- Carries a recovery winch and its rope guide in front of a robot's bow.
- Datum: middle of the shelf's top surface, where it meets an upright steel plate 196 mm wide.
- Winch: four M8 screws from below, 88 and 164 mm forward, 62 mm either side.
- Rope: 6 mm, pulls 15.6 kN straight forward, 35 mm above the shelf.
- Roller guide: on an upright face 199 mm forward, with a foot 188 mm wide reaching from 1 to 69 mm up. Two M8 bolts sit 78 mm either side at a height of 37 mm; its opening is 88 × 22 mm.
- Two upright gussets, 6.35 mm thick and 46 mm either side, support the shelf from below almost to its front. The shelf is welded to them and to the upright plate.
- Regularly under muddy water.
- 60 a year.

Winch and rope guide have to stay in line under 15.6 kN, so one sheet carries both. It is laser-cut from 6.35 mm S355 and bent up once at the front, with an inside radius of 11 mm. The lip is 69 mm high, level with the top of the guide's foot.

Straight pull is easy. Across a row of foot holes, 15.6 kN over (196 − 18) × 6.35 mm is 14 MPa.

Tipping decides the steel. The rope runs 35 mm above the shelf and makes 546 N m, which lifts the rear feet with 3.6 kN each. They stand about 13 mm outside the gussets. If a 40 mm strip carries that, it bends at some 170 MPa, which S355 bears with a factor of two.

The rope's slot is 96 × 22 mm, wider than the guide's opening, so the rope touches rollers and not a cut edge. All screw holes are 9 mm.

The part in FreeCAD (millimetres):

```python
"""Winch shelf. The datum lies at x = -913.53, y = 0, z = 803; forward is -x, and z is up."""

import FreeCAD as App
import Part
from FreeCAD import Vector
from math import sqrt

BRACKET = 6.35
HEAVY = 9.53
BEND = {BRACKET: 11}
CLEAR = {8: 9}  # clearance holes
SIDES = (-1, 1)  # left, right
HULL_X = 904
SHELF_Z = 803
SHELF_X = -1106
SHELF_Y = 98
DRUM_X = -1040
ROPE_Z = 836
WINCH_FEET = [(DRUM_X + x, y) for x in (-38, 38) for y in (-62, 62)]  # 124 x 76 winch foot
FAIRLEAD_Y = 78


def pierce(shape, d, points, normal, reach=8):
    """Holes through the sheet that the points lie on."""
    return shape.cut([Part.makeCylinder(d / 2, 2 * reach, p - normal * reach, normal) for p in points])


def line(a, b):
    return Part.LineSegment(a, b).toShape()


def arc(a, b, c):
    return Part.Arc(a, b, c).toShape()


# Folded sheet, drawn in section and extruded across the shelf
bend_x = SHELF_X + BEND[BRACKET]
bend_z = SHELF_Z + BEND[BRACKET]


def section_point(x, z):
    return Vector(x, -SHELF_Y, z)


def bend_points(radius):
    """Start, middle and end of the bend, from the shelf to the upright."""
    return [
        section_point(bend_x, bend_z - radius),
        section_point(bend_x - radius / sqrt(2), bend_z - radius / sqrt(2)),
        section_point(bend_x - radius, bend_z),
    ]


near = bend_points(BEND[BRACKET])
far = bend_points(BEND[BRACKET] + BRACKET)
back_top = section_point(-HULL_X - HEAVY, SHELF_Z)
back_bottom = section_point(-HULL_X - HEAVY, SHELF_Z - BRACKET)
upright_near = section_point(SHELF_X, 872)
upright_far = section_point(SHELF_X - BRACKET, 872)

section = Part.Wire([
    line(back_top, near[0]),
    arc(*near),
    line(near[2], upright_near),
    line(upright_near, upright_far),
    line(upright_far, far[2]),
    arc(*far[::-1]),
    line(far[0], back_bottom),
    line(back_bottom, back_top),
])
shelf = Part.Face(section).extrude(Vector(0, 2 * SHELF_Y, 0))

shelf = pierce(shelf, CLEAR[8], [Vector(x, y, SHELF_Z) for x, y in WINCH_FEET], Vector(0, 0, 1))
shelf = pierce(shelf, CLEAR[8], [Vector(SHELF_X, s * FAIRLEAD_Y, ROPE_Z + 4) for s in SIDES], Vector(1, 0, 0))

# Rope slot, 96 x 22 overall
slot_r = 22 / 2
slot_y = 96 / 2 - slot_r


def slot_point(y, z):
    return Vector(SHELF_X + 1, y, ROPE_Z + 4 + z)


slot = Part.Wire([
    line(slot_point(-slot_y, -slot_r), slot_point(slot_y, -slot_r)),
    arc(slot_point(slot_y, -slot_r), slot_point(slot_y + slot_r, 0), slot_point(slot_y, slot_r)),
    line(slot_point(slot_y, slot_r), slot_point(-slot_y, slot_r)),
    arc(slot_point(-slot_y, slot_r), slot_point(-slot_y - slot_r, 0), slot_point(-slot_y, -slot_r)),
])
shelf = shelf.cut(Part.Face(slot).extrude(Vector(-BRACKET - 2, 0, 0)))

result = shelf
Part.show(result)
```
